A small servo motor sits on a plate above a carrier in a robot arm, with a pulley and belt between the two. Two identical supports hold the plate up. The datum for each is the midpoint of its two screws, on the carrier.

1. The gap from carrier to plate is 15 mm, the same at both supports.
2. Two M4 screws pass down through each support into the carrier, 10 mm apart along y.
3. The motor weighs 0.6 kg and its belt pulls 100 N. It sheds its heat mainly down through the supports.
4. On one side the belt runs 7 mm or more beyond x = 5 mm. Clamp screws with 9 mm washers lie in front, centred at y = -17 or beyond, and a key must reach them.
5. 2,400 a year, two for each robot.

Thin spacers round the screws would hold the motor, but they would choke its heat. A solid aluminium block does both jobs. Each is 10 x 18 mm in plan and 15 mm high. Less the two holes, 148 mm² of metal conducts, so each block passes about 167 x 0.000148 / 0.015 = 1.6 W/K.

The 18 mm length leaves 1.75 mm of metal between a hole and the end, and stays 3.5 mm clear of the clamp screws' washers. The 10 mm width keeps away from the belt. Two 4.5 mm holes, 10 mm apart, let the M4 screws through. The belt's 100 N is small for a block this squat.

The height has to match between the two, or the motor leans. I take 15 x 10 mm flat bar in 6061 and use its drawn faces as the seats, so the blocks agree without milling. The saw only sets the 18 mm length, where nothing bears, and the holes are drilled in a jig.

CAD program (build123d, mm):

```python
"""J4 standoff. A solid block, which also leads the motor's heat down into the carrier."""

from build123d import *

def both_sides(*points):
    return [(x, side * y) for x, y in points for side in (1, -1)]


CLEARANCE = {3: 3.4, 4: 4.5, 5: 5.5, 6: 6.6, 8: 9}
J4_STANDOFF = (10, 18, 15)
J4_STANDOFF_SCREWS = both_sides((0, 5))
UP = (Align.CENTER, Align.CENTER, Align.MIN)


def level(z):
    return Plane.XY.offset(z)


def holes(plane, points, d, depth):
    """Holes that go into the work against the plane's normal."""
    with BuildSketch(plane) as mouths:
        with Locations(*points):
            Circle(d / 2)
    extrude(mouths.sketch, amount=-depth, mode=Mode.SUBTRACT)


with BuildPart() as block:
    Box(*J4_STANDOFF, align=UP)
    holes(level(J4_STANDOFF[2]), J4_STANDOFF_SCREWS, CLEARANCE[4], J4_STANDOFF[2])

result = block.part
```
